Each of a robot's four wheels needs a cover that keeps dirt off the axle nut and looks tidy, 80 a year in all. It sits in a round recess in the aluminium wheel, 52 mm across and 3 mm deep; above the recess's floor the hub's 46 mm nose reaches 10 mm, the nut reaches 27 mm and is 21 mm across its corners, and the 12 mm shaft end reaches 29.2 mm. It may stand up to 38 mm above that floor before it passes the fender, must stay put over bumps and in rain, and should come away together with the wheel.

If it comes off with the wheel, it must hold in the wheel alone and touch neither hub nor nut. So its foot is a press fit in the recess, 0.09 mm over the 52 mm seat, and its inside is bored 47 mm, which clears the hub's nose by 0.5 mm all round.

The shaft's end sets the height. The inner roof lies 30.5 mm above the seat's floor, 1.3 mm clear of the shaft, and a 2.5 mm top brings the cap to 33 mm. Inside and outside taper together near the top, so the wall doesn't thin at the edge.

A press fit only 3 mm long needs a true diameter, which turning gives directly. 6061 takes a polish and expands with the aluminium wheel. There are no screws to lose.

CAD program (build123d, mm):

```python
"""Hub cap."""

import functools
from build123d import *

RIM_DISC = (62, 14, 22)  # radius, back, face
HUB_D = 46
CAP_SEAT, CAP_PRESS = (52, 3), 0.09  # diameter and depth in the rim


def outline(points):
    """A face through corners (x, y), or (x, y, radius) where the corner is rounded."""
    with BuildSketch(mode=Mode.PRIVATE) as sketch:
        turn = sum(a[0] * b[1] - b[0] * a[1] for a, b in zip(points, [*points[1:], points[0]]))
        Polygon(*[p[:2] for p in points[::1 if turn > 0 else -1]], align=None)
        for x, y, radius in (p for p in points if len(p) > 2):
            fillet(sketch.vertices().sort_by_distance((x, y, 0))[0], radius)
    return sketch.sketch.face()


def turned(profile, plane=Plane.XY, mode=Mode.ADD):
    """Feature: a profile of (radius, height), revolved about the plane's normal."""
    revolve(plane * (Plane.XZ * outline(profile)), Axis(plane.origin, plane.z_dir), mode=mode)


CAP_FOOT = RIM_DISC[2] - CAP_SEAT[1]


@functools.cache
def make_hub_cap():
    """Pressed into the rim, clear of the hub: it comes off with the wheel. z points outward from the middle of the tyre; the recess's floor lies at z = 19."""
    bore, r = HUB_D / 2 + 0.5, (CAP_SEAT[0] + CAP_PRESS) / 2
    with BuildPart() as cap:
        turned([(0, 52), (19, 52), (25, 46), (25, 42), (r, 41), (r, CAP_FOOT + 0.3), (r - 0.3, CAP_FOOT), (bore, CAP_FOOT), (bore, 42), (16, 49.5), (0, 49.5)])
    return cap.part


result = make_hub_cap()
```
